- Carries one row of eight spring tines across a harrow and turns 15° either way to set their rake.
- Pivots: a hanger at each end, inner faces 1,776 mm apart. A shoulder screw goes through each hanger into the bar's end, with an M12 thread 18 mm long.
- Tines: 210 mm apart, each held by one M8 screw from behind that reaches 11 mm into the bar.
- Two rows use this bar. One has its tines' middle 52.5 mm left of the harrow's centre line, the other 52.5 mm right.
- A crank is fixed to the bar's top and front, 541 mm from the middle. A link that runs fore and aft holds the crank's pin, 90 mm above the pivots.
- Load: 30 N at each tine's tip, about 0.42 m from the pivot.
- Abrasive soil and rain.
- 80 a year.

Both the tine screws and the pivots need thread in the bar itself. A thin tube has no metal for that, so I use solid 30 × 40 mm S235 flat, sawn to 1,772 mm. That leaves 2 mm to each hanger. It stands on edge, which gives the tines a 40 mm face to sit against.

Eight tines pull 240 N, which bends the bar across its 30 mm side: 57 N m, or 12 MPa at a screw hole, and about 1 mm of bow. The crank adds far more. To hold the tines' torque of 101 N m, the link pushes the crank's pin with 1,120 N, the same way as the soil pulls. Together they make 342 N m, or 71 MPa at the screw hole beside the crank, against a yield of 225 MPa, and about 5 mm of bow. The tines' torque twists the long end, beyond the crank, by about 0.2°, which is small beside a 30° rake range.

Stiffness sets the thickness, not strength. A 20 × 40 mm flat holds too, at 160 MPa, but is too limber. It gives about 11 mm at the crank while the link holds the pin, so the tines lose about 7° of rake, nearly half of the 15° that they can be set. At 30 mm the bar gives about 3 mm and they lose about 2°, for 5.5 kg more steel. The harrow's frame lies 25 mm above the pivots, and the bar's upper edge, turned 15°, clears it by 1.8 mm.

The bar's front face is 15 mm ahead of the pivots, and I ask the crank's designer to cut its foot to that. I also ask for the other rows' bars in the same flat, so that the rows can share a crank.

The ends are tapped M12, 22 mm deep, on the bar's axis. The eight M8 holes go right through, all shifted 52.5 mm from the middle. Turned end for end, the same bar serves the other row, and through holes can be used from either face.

CAD program (FreeCAD, mm):

```python
"""Tine bar B."""

import FreeCAD as App
import Part
from FreeCAD import Vector

TINE_BAR = (30, 40)
TINE_ROWS = 6
TINES_A_ROW = 8
TINE_PITCH = 210
TINE_BAR_HALF = 886
SHOULDER_THREAD = (12, 18)

TINE_X = [(k - (TINES_A_ROW - 1) / 2) * TINE_PITCH for k in range(TINES_A_ROW)]
ROW_SHIFT = [(k - (TINE_ROWS - 1) / 2) * TINE_PITCH / TINE_ROWS for k in (0, 3, 1, 4, 2, 5)]
TINE_HOLES = sorted({abs(shift) for shift in ROW_SHIFT})
shift = TINE_HOLES[1]

width, height = TINE_BAR
part = Part.makeBox(2 * TINE_BAR_HALF, width, height, Vector(-TINE_BAR_HALF, -width / 2, -height / 2))

holes = []
for side in (1, -1):
    holes.append(Part.makeCylinder(SHOULDER_THREAD[0] / 2, SHOULDER_THREAD[1] + 4,
                                   Vector(side * TINE_BAR_HALF, 0, 0), Vector(-side, 0, 0)))
for x in TINE_X:
    holes.append(Part.makeCylinder(8 / 2, 2 * width, Vector(x + shift, -width, 0), Vector(0, 1, 0)))

result = part.cut(holes)
Part.show(result)
```
